- Job: the soft cup between a robot gripper's hollow fitting and a warm plastic part. It seals on the part, lifts it under vacuum and passes the air.
- Datum: the fitting's flat shoulder, 14 mm across, facing down.
- Fitting below the datum, all on one centre line: neck 5.5 mm in diameter from 0 to 2.1 mm; round-edged head 8.6 mm in diameter from 2.1 to 3.9 mm. The cup goes on and off by hand.
- Work: a smooth patch 18 mm across, no more than 20 mm below the datum.
- Load: 6 N straight down at 0.6 bar of vacuum, including a fourfold reserve on the part's weight of 1.5 N.
- Motion: 6 mm of lift under vacuum with self-return; 15 degrees of slant any way at first touch.
- Contact at up to 120 °C, without dark marks on white parts.
- 100,000 a year, from a rubber moulder without liquid-rubber equipment.

Heat and marking rule out black nitrile, so I use unpigmented silicone of about 45 Shore A, compression moulded from solid compound.

The 12 mm collar has a 5 mm bore, 2.5 mm long, above a 9 by 2 mm groove. It snaps over the head, and the 2.1 mm neck squeezes the flange by 16 percent to seal it. A 3 mm throat leaves thick rubber below the socket, so flexing stays in the bellows.

A 15 mm lip should seal on about an 11.5 mm circle: 104 mm² × 0.06 N/mm² = 6.2 N. One fold, 13.1 mm across, closes by about 4.3 mm and the lip flattens by 1.6 mm: about 6 mm of lift from the free height of 17.5 mm. The cone walls are 0.74 mm below the crest and about 0.9 mm above, with 1 mm outside rounds to spread the bending.

The lip thins to 0.4 mm beside a 0.5 mm rim, whose 0.25 mm flat lets the edge fill. The 5.2 mm waist must stretch about 115 percent to leave the core.

CAD program (FreeCAD, mm):

```python
"""Cup, lip down. Heights run up from the lip face; the fitting's shoulder meets the collar's top, at HEIGHT."""

import FreeCAD as App
import Part
from FreeCAD import Vector
from math import cos, radians, sin, tan

HEIGHT = 17.5
COLLAR_D = 12
COLLAR_H = 5
COLLAR_EDGE_R = 1
SHOULDER_SLOPE = 40
BORE_D = 5
BORE_L = 2.5
GROOVE_D = 9
GROOVE_H = 2
THROAT_D = 3
THROAT_L = 2
NECK_R = 1
UPPER_SLOPE = 48
UPPER_INSIDE_SLOPE = 50
FOLD_Z = 6
FOLD_CORNER_D = 14  # where the two outer cones would meet
FOLD_R = 1
FOLD_INSIDE_R = 0.5
LOWER_SLOPE = 40
WAIST_R = 1
WAIST_BORE_D = 5.2
WAIST_BORE_R = 1
LIP_D = 15
LIP_BACK_SLOPE = 35
LIP_FACE_SLOPE = 25
RIM_H = 0.5
RIM_W = 0.5
RIM_ROOT_R = 0.5
LAND_W = 0.25  # the sealing cone ends in a flat, so that the rim fills


def meet(a, slope_a, b, slope_b):
    """The (radius, height) at which two cones meet, each given by a point and its slope."""
    rise_a, rise_b = tan(radians(slope_a)), tan(radians(slope_b))
    r = (b[1] - a[1] + rise_a * a[0] - rise_b * b[0]) / (rise_a - rise_b)
    return r, a[1] + rise_a * (r - a[0])


def set_back(radius, slope_up, slope_down):
    """How far, radially, a round takes back the corner between two cones."""
    return radius * (cos(radians(slope_up - slope_down) / 2) / sin(radians(slope_up + slope_down) / 2) - 1)


GROOVE_ROOF_Z = HEIGHT - BORE_L
GROOVE_FLOOR_Z = GROOVE_ROOF_Z - GROOVE_H
COLLAR_EDGE = (COLLAR_D / 2, HEIGHT - COLLAR_H)
FOLD = (FOLD_CORNER_D / 2, FOLD_Z)
RIM_ROOT = (LIP_D / 2 - RIM_W, RIM_H)
NECK = meet(COLLAR_EDGE, SHOULDER_SLOPE, FOLD, -UPPER_SLOPE)
WAIST = meet(FOLD, LOWER_SLOPE, RIM_ROOT, -LIP_BACK_SLOPE)
THROAT_END = (THROAT_D / 2, GROOVE_FLOOR_Z - THROAT_L)
LAND = (LIP_D / 2 - LAND_W, 0)
WAIST_CORNER_R = WAIST_BORE_D / 2 - set_back(WAIST_BORE_R, LOWER_SLOPE, LIP_FACE_SLOPE)
WAIST_INSIDE = (WAIST_CORNER_R, (LAND[0] - WAIST_CORNER_R) * tan(radians(LIP_FACE_SLOPE)))
FOLD_INSIDE = meet(THROAT_END, -UPPER_INSIDE_SLOPE, WAIST_INSIDE, LOWER_SLOPE)


def at(point):
    """The place in the XZ plane of a (radius, height) point."""
    return Vector(point[0], 0, point[1])


def rounded_section(points, rounds):
    """Closed section through (radius, height) points; rounds gives the radius at each rounded corner.

    The first point stays sharp.
    """
    edges = []
    last = at(points[0])
    for i in range(1, len(points)):
        corner = at(points[i])
        start = end = corner
        arc = None
        if points[i] in rounds:
            radius = rounds[points[i]]
            back = (at(points[i - 1]) - corner).normalize()
            ahead = (at(points[(i + 1) % len(points)]) - corner).normalize()
            half_angle = back.getAngle(ahead) / 2
            start = corner + back * (radius / tan(half_angle))
            end = corner + ahead * (radius / tan(half_angle))
            middle = corner + (back + ahead).normalize() * (radius / sin(half_angle) - radius)
            arc = Part.Arc(start, middle, end).toShape()
        edges.append(Part.LineSegment(last, start).toShape())
        if arc:
            edges.append(arc)
        last = end
    edges.append(Part.LineSegment(last, at(points[0])).toShape())
    return Part.Face(Part.Wire(edges))


def outside_section():
    """Half section of the outside: rim, lip, waist, fold, neck, shoulder and collar."""
    return rounded_section(
        [(0, 0), (LIP_D / 2, 0), (LIP_D / 2, RIM_H), RIM_ROOT, WAIST, FOLD, NECK, COLLAR_EDGE,
         (COLLAR_D / 2, HEIGHT), (0, HEIGHT)],
        {RIM_ROOT: RIM_ROOT_R, WAIST: WAIST_R, FOLD: FOLD_R, NECK: NECK_R, COLLAR_EDGE: COLLAR_EDGE_R})


def chamber_section():
    """Half section of the air way: sealing cone, waist, fold chamber and throat."""
    return rounded_section(
        [(0, 0), LAND, WAIST_INSIDE, FOLD_INSIDE, THROAT_END, (THROAT_D / 2, GROOVE_FLOOR_Z),
         (0, GROOVE_FLOOR_Z)],
        {WAIST_INSIDE: WAIST_BORE_R, FOLD_INSIDE: FOLD_INSIDE_R})


def socket_section():
    """Half section of the socket: mounting bore and round-edged retaining groove."""
    flat_r = (GROOVE_D - GROOVE_H) / 2
    floor_end, roof_end = (flat_r, GROOVE_FLOOR_Z), (flat_r, GROOVE_ROOF_Z)
    lines = Part.makePolygon([at(p) for p in (
        roof_end, (BORE_D / 2, GROOVE_ROOF_Z), (BORE_D / 2, HEIGHT), (0, HEIGHT),
        (0, GROOVE_FLOOR_Z), floor_end)])
    arc = Part.Arc(at(floor_end), at((GROOVE_D / 2, GROOVE_FLOOR_Z + GROOVE_H / 2)), at(roof_end))
    return Part.Face(Part.Wire(lines.Edges + [arc.toShape()]))


def turned(section):
    """The solid that a half section sweeps about the Z axis."""
    return Part.makeSolid(section.revolve(Vector(0, 0, 0), Vector(0, 0, 1), 360))


cup = turned(outside_section())
cup = cup.cut(turned(chamber_section()))
cup = cup.cut(turned(socket_section()))

result = cup.removeSplitter()
Part.show(result)
```
